- Holds the reaction of an actuator spring above its case; this one is sectioned for teaching.
- Datum: the top of the upper case, S355 sheet 6.35 mm thick with a 137.5 mm hole. The case is cut open over 98°, and the spring must show over the same angle.
- Spring: 112 mm across, up to 139 mm.
- Adjuster: 112 mm across, from 160 to 175 mm; moves 15 mm up and 9 mm down, turned by a bar from the side opposite the cut.
- Head: 128.9 mm across, 12 mm thick, top at 202 mm.
- Outside diameter: 139.7 mm, to suit the cover and two curved plates, held by four 2 mm pins and two M4 screws.
- Upward load: 18.2 kN as set, 21.7 kN at the tightest, 40 kN if the main stop is missing. Outdoors when uncut.
- 200 a year.

Spring and adjuster need 112 mm inside, and the outside is fixed at 139.7 mm. A tube with an 8 mm wall leaves a 123.7 mm bore, almost 6 mm clear all round. It is S355, turned and welded to case and head.

A 137 mm spigot drops through the case and stands 9 mm out below, so it can be welded on both sides. The top is recessed to 129 mm for the head, on a narrow ledge.

The teaching window is milled in two passes, up to 158 mm, with 7.5 mm corners. It leaves 262° of wall, about 2,400 mm². An opening of 76 × 38 mm on the far side lets the bar in; at least 1,750 mm² are left where both cross the wall.

The weak spots are the two ends of the case weld at the window. They are expected to yield locally at 18.2 kN; a sectioned tower mustn't see 21.7 or 40 kN.

When air lifts the stem, the gaps between the spring's coils close from 12 to 5 mm and can crush a finger in an open window. So a clear cover of 3 mm polycarbonate closes the cut in tower and case. It is a separate piece, asked of the case's designer, and no air goes on before it is screwed down. It laps 10 mm past the window's sides, where the nameplate leaves 13 mm, and 15 mm past its top and onto the case. A bend of 12 mm radius takes it over the case weld. Below the cut only 8 mm of the case's wall stand above its rim, so there the cover reaches down to the rim's bend.

Two M4 x 8 screws hold the cover to the tower, in tapped holes 8 mm above the window, clear of the narrowest wall. Four more hold it to the case, which needs M4 holes 8 mm outside the cut, two on each side.

The part in CadQuery (millimetres):

```python
"""Tower. Its z = 0 is the spigot's lower end, 15.25 mm below the top of the case; heights such as TOWER_Z count from the foot of the whole valve."""

from math import cos, degrees, radians, sin
import cadquery as cq

EDGE = 1  # usual chamfer
WINDOW_CUT = (-104, -6)
FRONT = -50  # the side from which the sections are looked into
TOWER_D = 139.7
RIM_Z = 736
UPPER_H = 63
CLAMPED_T = 2.5  # the actuator's diaphragm, as squeezed in the case's rim
SHEET_T = 0.76
TOWER_Z, TOWER_TOP, TOWER_WALL, TOWER_SPIGOT_D, WINDOW_TOP, WINDOW_R = 785, 1002, 8, 137, 958, 7.5
WINDOW_W, WINDOW_FLOOR = 66, 20  # each half of the window: its width from the cut face, and its floor from the axis
TOWER_SHOULDER = RIM_Z + CLAMPED_T / 2 + UPPER_H
HEAD_T, HEAD_D = 12, 129  # the adjuster backs off 5 further than the spring's preload
ACCESS_AT, ACCESS_Z, ACCESS_W, ACCESS_H, ACCESS_PLATE_W, ACCESS_PLATE_H = FRONT + 180, 970, 76, 38, 112, 50
ACCESS_SCREW_D = 4
GUARD_SCREW_D, GUARD_SCREW_UP, GUARD_SCREW_IN = 4, 8, 15  # for the window's clear cover: mm above the window, degrees in from its sides
LABEL_AT = 36
LABEL_Z = 894
LABEL_W = 76
LABEL_H = 122
LABEL_PIN_D = 2
PLATE_MARGIN = 5


def polar(radius, angle):
    return radius * cos(radians(angle)), radius * sin(radians(angle))


def radial(radius, angle, z):
    """A plane that touches a cylinder and looks outward, its y up."""
    return cq.Plane(origin=(*polar(radius, angle), z), xDir=(*polar(1, angle + 90), 0), normal=(*polar(1, angle), 0))


def rounded(width, height, x=0):
    """A rectangle with the window's corner radius, centred at x."""
    return cq.Sketch().push([(x, 0)]).rect(width, height).reset().vertices().fillet(WINDOW_R)


def tower_blank():
    top, shoulder, inside = TOWER_TOP - TOWER_Z, TOWER_SHOULDER - TOWER_Z, TOWER_D - 2 * TOWER_WALL
    c = EDGE / 2
    return (
        cq.Workplane("XZ")
        .polyline([
            (inside / 2, 0),
            (TOWER_SPIGOT_D / 2 - c, 0),
            (TOWER_SPIGOT_D / 2, c),
            (TOWER_SPIGOT_D / 2, shoulder),
            (TOWER_D / 2, shoulder),
            (TOWER_D / 2, top - c),
            (TOWER_D / 2 - c, top),
            (HEAD_D / 2, top),
            (HEAD_D / 2, top - HEAD_T),
            (inside / 2, top - HEAD_T),
        ])
        .close()
        .revolve(360, (0, 0, 0), (0, 1, 0))
    )


def plate_fixings(at, z, width, height, rows):
    """The places of the fixings in a plate that is wrapped round the tower, as (angle, z)."""
    swing = degrees((width / 2 - PLATE_MARGIN) / (TOWER_D / 2 + SHEET_T / 2))
    return [(at + side * swing, z + row * (height / 2 - PLATE_MARGIN)) for row in rows for side in (-1, 1)]


LABEL_PINS = plate_fixings(LABEL_AT, LABEL_Z, LABEL_W, LABEL_H, (-1, 1))
ACCESS_SCREWS = plate_fixings(ACCESS_AT, ACCESS_Z, ACCESS_PLATE_W, ACCESS_PLATE_H, (0,))
GUARD_SCREWS = [(angle + side * GUARD_SCREW_IN, WINDOW_TOP + GUARD_SCREW_UP) for angle, side in zip(WINDOW_CUT, (1, -1))]

tower = tower_blank()
for angle, side in zip(WINDOW_CUT, (1, -1)):
    tower = tower.cut(
        cq.Workplane(radial(WINDOW_FLOOR, angle, 0))
        .placeSketch(rounded(WINDOW_W, 2 * (WINDOW_TOP - TOWER_Z), side * WINDOW_W / 2))
        .extrude(TOWER_D / 2)
    )
tower = tower.cut(
    cq.Workplane(radial(TOWER_D / 2, ACCESS_AT, ACCESS_Z - TOWER_Z))
    .placeSketch(rounded(ACCESS_W, ACCESS_H))
    .extrude(-TOWER_D / 4)
)
for places, d in ((LABEL_PINS, LABEL_PIN_D), (ACCESS_SCREWS, ACCESS_SCREW_D), (GUARD_SCREWS, GUARD_SCREW_D)):
    for a, z in places:
        tower = tower.cut(
            cq.Workplane(radial(TOWER_D / 2, a, z - TOWER_Z)).circle(d / 2).extrude(-2 * TOWER_WALL)
        )

result = tower
```
